On the side of a robot's upper arm, signal wires for the wire feeder pass from the robot's own harness to a panel socket, and this housing protects the joint. It mounts on two pads with M8 threads, 137 mm apart on a level line, over a 1.5 mm sheet that closes its open side. With the rear thread as datum, the socket faces forward, 20 mm below it and 32 mm out from that sheet, and has an M20x1 thread with a 30 mm seat. A cable gland, M16x1.5 with a 26 mm seat, enters from below, 11 mm ahead of the datum and 44 mm out. Inside there must be room for a pair of ten-way plugs and 100 mm of slack wire. The torch's hose runs forward above it, and where it sags it needs a horn at the upper front corner to rest on. Spatter hits it daily. Production is 1,000 a year.

Spatter would scar plastic, and threads for socket and gland need more metal than thin sheet has. So this is a sand casting in A356 with 5 mm walls, 228 x 90 mm and 64 deep, open toward the arm. It draws straight out of the sand with 1.5° of draft, and the open side needs only one machined joint.

Two round posts stand on the screw axes. Each is counterbored from outside to leave 9 mm under the head, so short M8x25 screws do and their heads are sunk out of harm's way. The posts also press the closing sheet on the pads.

Socket and gland get flat seats cut into the drafted walls. About 4 mm of thread is left in each, which is enough for fittings that carry only a cable. A solid horn, 44 mm wide, stands out at the upper front corner.

The model, in build123d:

```python
"""User box. x points forward, y toward the arm and z up; the rear thread's axis is at x -11, z 120, and the open side at y -80."""

from collections import namedtuple
from math import acos, atan2, cos, degrees, hypot, radians, sin, tan
from build123d import *

Holes = namedtuple("Holes", "name at way steps")  # steps of (operation, diameter, depth)
FORE = (1, 0, 0)
LEFT = (0, 1, 0)
RIGHT = (0, -1, 0)
UP = (0, 0, 1)
DOWN = (0, 0, -1)


def polar(radius, angle, centre=(0, 0)):
    return centre[0] + radius * cos(radians(angle)), centre[1] + radius * sin(radians(angle))


def at_x(x, points):
    return [(x, y, z) for y, z in points]


def at_y(y, points):
    return [(x, y, z) for x, z in points]


def at_z(z, points):
    return [(x, y, z) for x, y in points]


def box(u0, u1, v0, v1, r):
    return [(u, v, r) for u in (u0 + r, u1 - r) for v in (v0 + r, v1 - r)]


def inset(circles, wall):
    return [(u, v, r - wall) for u, v, r in circles]


ELBOW_RISE = 120
PITCH = {3: 0.5, 4: 0.7, 5: 0.8, 6: 1, 8: 1.25, 10: 1.5, 12: 1.75, 16: 1.5, 20: 1, 30: 1}  # fine from M16
DRAFT = 1.5
DRILL_POINT = 140
PAD_FACE = 80
SIDE_PADS = [(126, ELBOW_RISE), (-11, ELBOW_RISE)]
USER_FRONT, USER_FLOOR, USER_DEPTH, USER_INLET, USER_OUTLET = 200, 62, 64, (0, -124), (-112, 100)
USER_BOX = box(-28, USER_FRONT, USER_FLOOR, 152, 12)
USER_HORN = [(188, 148, 9), (218, 180, 9)]


def drilled(name, at, way, size, depth):
    return Holes(name, at, way, [("drill", size, depth)])


USER_BOX_HOLES = [Holes("screws", at_y(-PAD_FACE - USER_DEPTH, SIDE_PADS), RIGHT, [("mill", 15, USER_DEPTH - 9)]), drilled("screws", at_y(-PAD_FACE, SIDE_PADS), LEFT, 9, 10),
                  Holes("socket", at_x(USER_FRONT, [USER_OUTLET]), FORE, [("mill", 30, 2), ("tap", 20, 9)]), Holes("gland", at_z(USER_FLOOR, [USER_INLET]), DOWN, [("mill", 26, 2), ("tap", 16, 10)])]


def outline(circles):
    """The face inside a band drawn tight round the circles."""
    reach = [max(circles, key=lambda c: c[0] * cos(radians(a + 0.3)) + c[1] * sin(radians(a + 0.3)) + c[2]) for a in range(360)]
    corners = [c for c, before in zip(reach, reach[-1:] + reach) if c != before]
    with BuildSketch() as sketch:
        if not corners:
            with Locations(reach[0][:2]):
                Circle(reach[0][2])
        else:
            pairs = list(zip(corners, corners[1:] + corners[:1]))
            normals = [degrees(atan2(b[1] - a[1], b[0] - a[0]) - acos((a[2] - b[2]) / hypot(b[0] - a[0], b[1] - a[1]))) for a, b in pairs]
            with BuildLine():
                for (a, b), enter, leave in zip(pairs, normals[-1:] + normals, normals):
                    ThreePointArc(polar(a[2], enter, a), polar(a[2], enter + (leave - enter) % 360 / 2, a), polar(a[2], leave, a))
                    Line(polar(a[2], leave, a), polar(b[2], leave, b))
            make_face()
    return sketch.sketch


def slab(axis, circles, start, end, draft=0, edge=0, stock=0):
    """An outline extruded along x, y or z, with draft toward its end and a radius on the edge there; stock goes on at its start."""
    circles, start = inset(circles, -stock * tan(radians(draft))), start + (stock if start > end else -stock)
    plane = {"x": Plane.YZ.offset(start), "y": Plane.XZ.offset(-start), "z": Plane.XY.offset(start)}[axis]
    way = Vector({"x": FORE, "y": LEFT, "z": UP}[axis]) * (1 if end > start else -1)
    face = (plane * outline(circles)).face()
    with BuildPart() as part:
        extrude(face if face.normal_at().dot(way) > 0 else -face, abs(end - start), taper=draft)
        if edge:
            fillet(part.faces().sort_by(Axis((0, 0, 0), way))[-1].edges(), edge)
    return part.part


def bosses(axis, points, radius, start, end, draft=3, edge=0):
    return [slab(axis, [(*p, radius)], start, end, draft, edge) for p in points]


def revolved(points):
    """A closed (radius, level) section turned about z."""
    with BuildPart() as part:
        with BuildSketch(Plane.XZ):
            Polygon(*points, align=None)
        revolve(axis=Axis.Z)
    return part.part


def pilot(how, size, depth):
    """Diameter and depth of the drill that goes first."""
    return {"tap": (round(size - PITCH.get(size, 0) + 0.01, 1), depth + 2.5 * PITCH.get(size, 0)), "ream": (round(size - 0.2, 1), depth + 1)}.get(how, (size, depth))


def seat(point, way):
    return Plane(point, z_dir=way).location


def cutters(table):
    """What a table of holes takes away."""
    solids = []
    for holes in table:
        with BuildPart() as tool:
            for how, size, depth in holes.steps:
                if how == "sink":
                    add(revolved([(0, 0), (size / 2, 0), (0, -depth)]))
                    continue
                Cylinder(size / 2, depth, align=(Align.CENTER, Align.CENTER, Align.MAX))
                if how in ("drill", "tap", "ream"):
                    d, deep = pilot(how, size, depth)
                    add(revolved([(0, 0), (d / 2, 0), (d / 2, -deep), (0, -deep - d / 2 / tan(radians(DRILL_POINT / 2)))]))
        solids += [seat(p, holes.way) * tool.part for p in holes.at]
    return solids


def user_box_casting(stock=0):
    with BuildPart() as part:
        add(slab("y", USER_BOX, -PAD_FACE, -PAD_FACE - USER_DEPTH, DRAFT, 6, stock))
        add(slab("y", USER_HORN, -PAD_FACE, -PAD_FACE - 44, 2, 4, stock))  # hose horn
        add(slab("y", inset(USER_BOX, 5), -PAD_FACE + 3, -PAD_FACE - USER_DEPTH + 5, DRAFT, 3), mode=Mode.SUBTRACT)
        add(bosses("y", SIDE_PADS, 15, -PAD_FACE - USER_DEPTH + 4, -PAD_FACE + stock, DRAFT))
    return part.part


with BuildPart() as part:
    add(user_box_casting())
    add(cutters(USER_BOX_HOLES), mode=Mode.SUBTRACT)

result = part.part
```
